Please design the upper outer skin of a drone's charging dock, 100 a year. Heights are from the dock's underside.

- Below, it stands on a rim 605 mm square with 124 mm corners, 64 mm up. Eight tongues inside that rim, two a side, reach up behind the skin to 73 mm and centre it.
- Above, it borders a landing funnel. The funnel's body is 477.8 mm square with 103 mm corners where it passes through; its rim is 492 mm square, with its underside at 295 mm.
- Behind each side stands a slotted air panel. Its slots lie between 86 and 180 mm up and need a clear opening at least 280 mm wide.
- Each corner shows a light, centred 203.5 mm up, with a lens 15.9 x 117.4 mm and 4 mm thick.

Frames and lights will be bonded to its inside. Landing loads go elsewhere; this skin takes only its own weight, the funnel's rim and handling. It is used indoors, on dusty floors.

A skin 605 mm wide at 100 a year suits vacuum forming: one simple tool, and ABS sheet thick enough to leave about 3 mm after forming. It is formed over a male tool, so the inside face, where frames and lights are bonded, takes the tool's accuracy.

The walls run from 605 mm square at the seam to 496 mm at the top. That is a lean of 13.3 degrees, which also frees the skin from the tool. The top edge is rounded by 7 mm and leaves a narrow flat, under 3 mm wide along the sides, for the funnel's rim. The mouth is 479.2 mm square, so the funnel drops in with 0.7 mm a side.

The openings are routed after forming, each square to its wall. The windows are 374 mm wide at the foot, 300 mm at the top and 129 mm high, and so uncover the slots' full height over more than the 280 mm asked for. The corner openings are 16.5 x 118 mm, 0.3 mm clear of the lens all round.

CAD program (FreeCAD, mm):

```python
"""Dock shell."""

import math
import FreeCAD as App
import Part
from FreeCAD import Vector

WALL = 3  # after forming
CREASE_Z, CREASE_HALF, CREASE_CORNER, SHELL_LEAN, CORNER_TAPER, SHELL_Z, SHELL_EDGE = 64, 302.5, 124, 13.3, 0.13, 295, 7
SHELL_MOUTH = (239.6, 101)  # half width and corner radius, under the funnel's rim
VENT_FOOT, VENT_TOP, VENT_Y, VENT_CORNERS = 187, 150, (13, 142), (9, 42)  # half widths, and heights up the wall
LIGHT_Z = 203.5
LIGHT = (16.5, 118)


def turned(angle):
    return App.Placement(Vector(0, 0, 0), App.Rotation(Vector(0, 0, 1), angle))


SHELL_SLOPE = math.tan(math.radians(SHELL_LEAN))
CORNER_LEAN = math.degrees(math.atan(math.sqrt(2) * SHELL_SLOPE - (math.sqrt(2) - 1) * CORNER_TAPER))


def shell_size(z):
    """Half width and corner radius of the shell's outside."""
    return CREASE_HALF - (z - CREASE_Z) * SHELL_SLOPE, CREASE_CORNER - (z - CREASE_Z) * CORNER_TAPER


def corner_reach(half, corner):
    return half * math.sqrt(2) - corner * (math.sqrt(2) - 1)


# on the front wall: y runs up it, z points out
VENT = App.Placement(Vector(0, -CREASE_HALF, CREASE_Z), App.Rotation(Vector(1, 0, 0), 90 - SHELL_LEAN))
# the same on a corner, once that is turned to the front
CORNER_LIGHT = App.Placement(
    Vector(0, -corner_reach(*shell_size(LIGHT_Z)), LIGHT_Z), App.Rotation(Vector(1, 0, 0), 90 - CORNER_LEAN)
)


def rounded_polygon(corners):
    """A closed wire in XY through corners of x, y and radius."""
    points = [Vector(x, y, 0) for x, y, _ in corners]
    arcs = []
    for i, (_, _, radius) in enumerate(corners):
        point = points[i]
        back = (points[i - 1] - point).normalize()
        ahead = (points[(i + 1) % len(points)] - point).normalize()
        half_angle = back.getAngle(ahead) / 2
        setback = radius / math.tan(half_angle)
        middle = (back + ahead).normalize() * (radius / math.sin(half_angle) - radius)
        arcs.append((point + back * setback, point + middle, point + ahead * setback))
    edges = []
    for i, arc in enumerate(arcs):
        edges.append(Part.Arc(*arc).toShape())
        edges.append(Part.LineSegment(arc[2], arcs[(i + 1) % len(arcs)][0]).toShape())
    return Part.Wire(edges)


def rounded(width, length, corner):
    x, y = width / 2, length / 2
    return rounded_polygon([(-x, -y, corner), (x, -y, corner), (x, y, corner), (-x, y, corner)])


def rounded_squares(rows):
    """A loft through rows of height, half width and corner radius."""
    wires = [rounded(2 * half, 2 * half, corner).translated(Vector(0, 0, z)) for z, half, corner in rows]
    return Part.makeLoft(wires, True, True)


def shell_body(inset=0.0, low=CREASE_Z):
    step = inset / math.cos(math.radians(SHELL_LEAN))
    top = SHELL_Z - inset
    solid = rounded_squares([(z, *[v - step for v in shell_size(z)]) for z in (low, top)])
    top_edges = [e for e in solid.Edges if abs(e.CenterOfMass.z - top) < 0.01]
    return solid.makeFillet(SHELL_EDGE - inset, top_edges)


def vent_outline():
    return rounded_polygon([
        (-VENT_FOOT, VENT_Y[0], VENT_CORNERS[0]),
        (VENT_FOOT, VENT_Y[0], VENT_CORNERS[0]),
        (VENT_TOP, VENT_Y[1], VENT_CORNERS[1]),
        (-VENT_TOP, VENT_Y[1], VENT_CORNERS[1]),
    ])


def light_outline():
    return rounded(LIGHT[0], LIGHT[1], 5)


def shell_mouth():
    return rounded(2 * SHELL_MOUTH[0], 2 * SHELL_MOUTH[0], SHELL_MOUTH[1])


def cutter(outline, depth, place):
    """The outline extruded by depth to both sides, then put in place."""
    face = Part.Face(outline.translated(Vector(0, 0, -depth)))
    return face.extrude(Vector(0, 0, 2 * depth)).transformed(place.toMatrix())


shell = shell_body().cut(shell_body(WALL, CREASE_Z - 10))
shell = shell.cut(cutter(shell_mouth(), WALL + 2, App.Placement(Vector(0, 0, SHELL_Z), App.Rotation())))
for k in range(4):
    shell = shell.cut(cutter(vent_outline(), 2 * WALL, turned(90 * k) * VENT))
    shell = shell.cut(cutter(light_outline(), 2 * WALL, turned(90 * k + 45) * CORNER_LIGHT))

result = shell
Part.show(result)
```
